A 13 kg battery stands in a tray that is open at the rear. Two clamps, 75 mm either side of its middle, must close the rear and hold the battery down. Datum for each: the chassis floor under the battery's rear face, y rearward.
- Battery: 135 deep, its top at z 192.
- A foam pad, 30 wide, 20 deep and 8 thick, goes on the battery's top, its middle at y -15. It shall be squeezed to 5.5.
- Floor: M5 threads at x ±9, y 16.
- Another bracket stands 20 mm from the clamp's middle on one side; the cover's inside is at z 203.
- Braking in reverse, at 1.7 m/s², pushes the battery rearward with 22 N in all.
- The battery is changed in service, with access from above and behind.
- 600 a year.

One bent strip can do both jobs: a tall web behind the battery and a lip over its top. It is 3 mm S235, 36 wide, laser-cut, bent twice and zinc-plated. The width leaves 2 mm to the neighbouring bracket.

The lip's underside is at 197.5, which is the battery's top plus 5.5. Screwing the foot down therefore squeezes the foam by the right amount, with nothing to adjust. The lip reaches 27 mm forward and covers the whole pad. The web stands 0.5 behind the battery, so the battery's tolerance doesn't fight the screws.

Each clamp takes 11 N. At half the battery's height that is 1,070 N mm on a section of 54 mm³, or 20 MPa at the foot's bend.

The foot turns rearward, where both screws can be reached. Once they are out, the clamp lifts off and the battery is free.

The model, in FreeCAD:

```python
"""Battery clamp. Its origin lies on the base, under the battery's rear face; its short lip presses a pad on the battery's top."""

import FreeCAD as App
import Part
from FreeCAD import Vector

SIDES = (1, -1)  # the robot's left (+x), then its right
SHEET_T, BEND_R, THIN_T = 3, 3, 2  # brackets and trays
BATTERY, BATTERY_Y, BATTERY_CLAMP_X, BATTERY_CLAMP_W, CLAMP_PLAY = (270, 135, 190), 342.5, 75, 36, 0.5
BATTERY_PAD, BATTERY_PAD_SET = (30, 20, 5.5), 15  # as squeezed, and so far from the rear face
CLEAR = {3: 3.4, 4: 4.5, 5: 5.5, 6: 6.6, 8: 9, 10: 11}


def edges_at(shape, centres):
    """The edges of the shape whose middles lie at the given points."""
    return [e for e in shape.Edges if any(e.CenterOfMass.distanceToPoint(c) < 0.01 for c in centres)]


BATTERY_REAR = BATTERY_Y + BATTERY[1] / 2
CLAMP_FOOT_XY = [(side * BATTERY_CLAMP_X + way * 9, BATTERY_REAR + 16) for side in SIDES for way in SIDES]

top, lip = THIN_T + BATTERY[2] + BATTERY_PAD[2], -BATTERY_PAD_SET - BATTERY_PAD[1] / 2 - 2
foot = CLAMP_FOOT_XY[0][1] + 8 - BATTERY_REAR
front, back = CLAMP_PLAY, CLAMP_PLAY + SHEET_T

section = [
    (lip, top), (front, top), (front, 0), (foot, 0),
    (foot, SHEET_T), (back, SHEET_T), (back, top + SHEET_T), (lip, top + SHEET_T),
]
points = [Vector(-BATTERY_CLAMP_W / 2, y, z) for y, z in section]
clamp = Part.Face(Part.makePolygon(points + points[:1])).extrude(Vector(BATTERY_CLAMP_W, 0, 0))

# The bends: inner corners, then outer ones
inner = [Vector(0, front, top), Vector(0, back, SHEET_T)]
outer = [Vector(0, back, top + SHEET_T), Vector(0, front, 0)]
clamp = clamp.makeFillet(BEND_R, edges_at(clamp, inner))
clamp = clamp.makeFillet(BEND_R + SHEET_T, edges_at(clamp, outer))

for x, y in CLAMP_FOOT_XY[:2]:
    clamp = clamp.cut(Part.makeCylinder(CLEAR[5] / 2, SHEET_T, Vector(x - BATTERY_CLAMP_X, y - BATTERY_REAR, 0)))

result = clamp
Part.show(result)
```
